- Covers the bare metal sleeve between a forearm socket and a prosthetic hand that turns on it. It belongs to the socket side and stands still.
- Datum: the back face of the hand's wrist plate, x = 0, with x toward the fingers.
- Sleeve: 44.9 mm across, ending at x = -4.
- Socket: its front edge is 50 mm across, at x = -15.
- Hand: a flange 43.9 mm across turns from x = -3.5 forward, and the 50 mm plate turns in front of x = 0. Neither may rub.
- Nothing on the wrist may exceed 60 mm across.
- It carries no load beyond handling. It is seen and touched all day, with sweat and splashes.
- 250 a year.

The ring has to bridge a fixed sleeve and a turning flange, so one straight bore serves both. At 45.2 mm it leaves 0.15 mm all round the sleeve for epoxy, and 0.65 mm all round the flange.

It runs from x = -15, against the socket, to x = -0.6, which keeps a 0.6 mm gap to the turning plate. Its body is 50 mm across, flush with both neighbours, which leaves a 2.4 mm wall.

Twelve raised blocks stand round the outside, each with a narrower key on top. They bring the ring to 52.8 mm, inside the 60 mm limit. Their top edges are rounded by 0.35 mm, so that they don't catch on a sleeve.

At 250 a year, sintered PA12 gives all this relief without a mould that has to open in several directions. The ring is printed with its axis upright, which keeps the bore round, then tumbled and lacquered.

CAD program (build123d, mm):

```python
"""Wrist ring."""

from build123d import *

SINTERED_BOND = 0.3  # play of an epoxy joint in the sintered sockets and wrist ring
LEAD_IN = 0.3
COUPLING_ENDS = (-28.6, -4)
SLEEVE_D = 45
SLEEVE_BACK = -39
RING_D, RING_ENDS, RING_BLOCKS, RING_TILE, RING_KEY = 50, (-15, -0.6), 12, (11.6, 10.6, 0.6), (8, 4.4, 1.4)
ADD = Mode.ADD
KEEP = Mode.INTERSECT
ACROSS_X = Plane.YZ


def cornered(corners):
    """A polygon of (x, y) or (x, y, corner radius)."""
    with BuildSketch() as sketch:
        with BuildLine():
            Polyline(*[c[:2] for c in corners], close=True)
        make_face()
        for x, y, radius in (c for c in corners if len(c) > 2 and c[2]):
            fillet(sketch.vertices().sort_by_distance((x, y, 0))[0], radius)
    return sketch.sketch


def oblong(x0, x1, y0, y1, radius=0):
    return cornered([(x0, y0, radius), (x1, y0, radius), (x1, y1, radius), (x0, y1, radius)])


def disc(centre, diameter):
    with BuildSketch() as sketch:
        with Locations(centre):
            Circle(diameter / 2)
    return sketch.sketch


def prism(sketch, start, end, mode=ADD, plane=Plane.XY):
    """Extrudes the sketch between two coordinates of the axis square to its plane."""
    axis = Vector(*map(abs, plane.z_dir))
    return extrude(Pos(axis * start) * (plane * sketch), amount=end - start, dir=axis, mode=mode)


def spun(profile, axis=Axis.Z, mode=ADD):
    """Revolves a closed profile of (diameter, place along the axis)."""
    if axis == Axis.X:
        return revolve(cornered([(at, d / 2) for d, at in profile]), axis, mode=mode)
    return revolve(Plane.XZ * cornered([(d / 2, at) for d, at in profile]), axis, mode=mode)


def rod_profile(diameter, start, end, edge=LEAD_IN):
    return [(diameter - 2 * edge, start), (diameter, start + edge), (diameter, end - edge), (diameter - 2 * edge, end)]


def round_piece(profile, hole=0, axis=Axis.Z):
    """A piece turned to a profile of (diameter, place), with a hole right through."""
    with BuildPart() as part:
        spun([(hole, profile[0][1]), *profile, (hole, profile[-1][1])], axis)
    return part.part


SLEEVE_OUTSIDE = rod_profile(SLEEVE_D - 0.1, SLEEVE_BACK, COUPLING_ENDS[1], 0.5)
SLEEVE_SEAT = SLEEVE_OUTSIDE[1][0] + SINTERED_BOND


def ring_block(length, width, height, corner):
    with BuildPart() as part:
        middle = sum(RING_ENDS) / 2
        prism(oblong(middle - length / 2, middle + length / 2, -width / 2, width / 2, corner), SLEEVE_D / 2 + 0.5, RING_D)
        prism(disc((0, 0), RING_D + 2 * height), *RING_ENDS, KEEP, ACROSS_X)
        fillet(part.faces().sort_by(Axis.Z)[-1].edges(), 0.35)
    return part.part


blocks = [ring_block(*RING_TILE, 1.5), ring_block(*RING_KEY, 1.8)]
with BuildPart() as part:
    add(round_piece(rod_profile(RING_D, *RING_ENDS, 0.6), SLEEVE_SEAT, Axis.X))
    for block in blocks:
        add([block.rotate(Axis.X, 360 * (k + 0.5) / RING_BLOCKS) for k in range(RING_BLOCKS)])

result = part.part
```
